A drilling mast slides up and down in four guide blocks on the front of this plate, which leans on a pin 25 mm behind its front face. From that pin and the mast's middle line, the blocks are 100 mm long, centred 115 and 695 mm up. Each has two M16 screws 56 mm apart, 105 mm out on either side. Two 20 mm ribs join the back, 49 mm either side of the middle, and end 550 mm up. The lifting cylinder's lugs, 70 mm high, stand on the front 138 and 182 mm to one side, 280 mm up, and load it with 31 kN along the mast, 75 mm in front of the plate. An inclinometer takes M6 screws on the back, 100 mm to that side, 340 and 420 mm up. Fixed cheeks fill a 42 mm radius round the pin. Drilling torque pulls each block with up to 22 kN. Build: 25 yearly.

Four blocks must lie in one plane, so a single flat plate carries them all, 250 mm wide and 695 mm high. It begins 55 mm above the pin and so passes 13 mm over the fixed cheeks.

**Blocks.** Their screw lines lie 46 mm outside the ribs. Even if the full 22 kN acts there, a strip as long as a lower block sees 152 N/mm² at 20 mm thickness. The upper blocks stand 95 mm above the ribs' ends. There the torque pulls one block and pushes the other, on rails 125 mm apart, and twists the plate with 22 kN × 125 mm = 2.75 kNm. That gives about 90 N/mm² of shear. If the ribs' ends hold the plate flat, the twist builds up over some 61 mm, and the plate's edges bend with up to 36 × 2.75 kNm × 61 mm / (250 mm × 20 mm)² = 242 N/mm². S355 of this thickness yields at 345 N/mm². The M16 screws reach 17 mm into the tapped plate, just over one diameter, so they need no nuts.

**Cylinder.** Its lugs stand beyond the guides, so the plate grows a wing 70 mm wide on that side. The force acts 85 mm from the middle of the plate's thickness and twists the wing with 2.6 kNm. Its root widens to 220 mm, and beside the first lug the twist gives about 100 N/mm².

S355 suits the welded ribs and lugs. The outline is laser-cut, and the holes are drilled and tapped. The edges are brushed round so that paint holds on them.

The model, in CadQuery:

```python
"""Cradle plate, drawn where it stands in the machine: z is up, the front faces -x at x = -615, the mast's middle line is at y = 350, and the pin runs along y at x = -590, z = 2140."""

import cadquery as cq

CRADLE_LUG = 75
MAST_LUG = 100
BOOM_Y = 350
RAIL_T = 15
RAIL_W = 25
BLOCK_Y = (-20, 50)
BLOCK_Z = (-27.5, 32.5)
BLOCK_SCREW = (28, 30)
PLATE_T = 20
MAST_X = -715
MAST_TUBE = (150, 100, 6)
MAST_SIDE, MAST_FACE = MAST_TUBE[1] / 2, MAST_TUBE[0] / 2
MAST_RAIL_X, MAST_RAIL_Y = MAST_FACE - RAIL_T / 2, MAST_SIDE + RAIL_W
CRADLE_X = MAST_X + MAST_RAIL_X + BLOCK_Z[1]
CARRIER_HALF = MAST_RAIL_Y + BLOCK_Y[1]
CRADLE_Z, CRADLE_BLOCK_ZS = (2195, 2890), (2255, 2835)
INCLINOMETER = (450, 2520)
LUG_PAD = (65, 180, 10)
SHIFT_BASE = (CRADLE_X - CRADLE_LUG, BOOM_Y + MAST_SIDE + LUG_PAD[2] + MAST_LUG, 2420)

BLOCK_HOLES = [(s * BLOCK_SCREW[0], BLOCK_SCREW[1]) for s in (-1, 1)]
CRADLE_SCREWS = [
    (BOOM_Y + s * (MAST_RAIL_Y + y), z + x)
    for s in (1, -1)
    for z in CRADLE_BLOCK_ZS
    for x, y in BLOCK_HOLES
]

INCLINOMETER_SIZE = (60, 50, 32)
INCLINOMETER_SCREWS = [(INCLINOMETER[0], INCLINOMETER[1] + s * (INCLINOMETER_SIZE[0] / 2 + 10)) for s in (-1, 1)]

y0, y1, (z0, z1), wing = BOOM_Y - CARRIER_HALF, BOOM_Y + CARRIER_HALF, CRADLE_Z, SHIFT_BASE[2]

result = (
    cq.Workplane("YZ", origin=(CRADLE_X, 0, 0))
    .polyline([
        (y0, z0),
        (y1, z0),
        (y1, wing - 110),
        (y1 + 70, wing - 45),
        (y1 + 70, wing + 45),
        (y1, wing + 110),
        (y1, z1),
        (y0, z1),
    ])
    .close()
    .extrude(PLATE_T)
    .edges("|X")
    .edges(">Y")
    .fillet(15)
    .pushPoints(CRADLE_SCREWS)
    .circle(16 / 2)
    .cutBlind(PLATE_T)
    .pushPoints(INCLINOMETER_SCREWS)
    .circle(6 / 2)
    .cutBlind(PLATE_T)
)
```
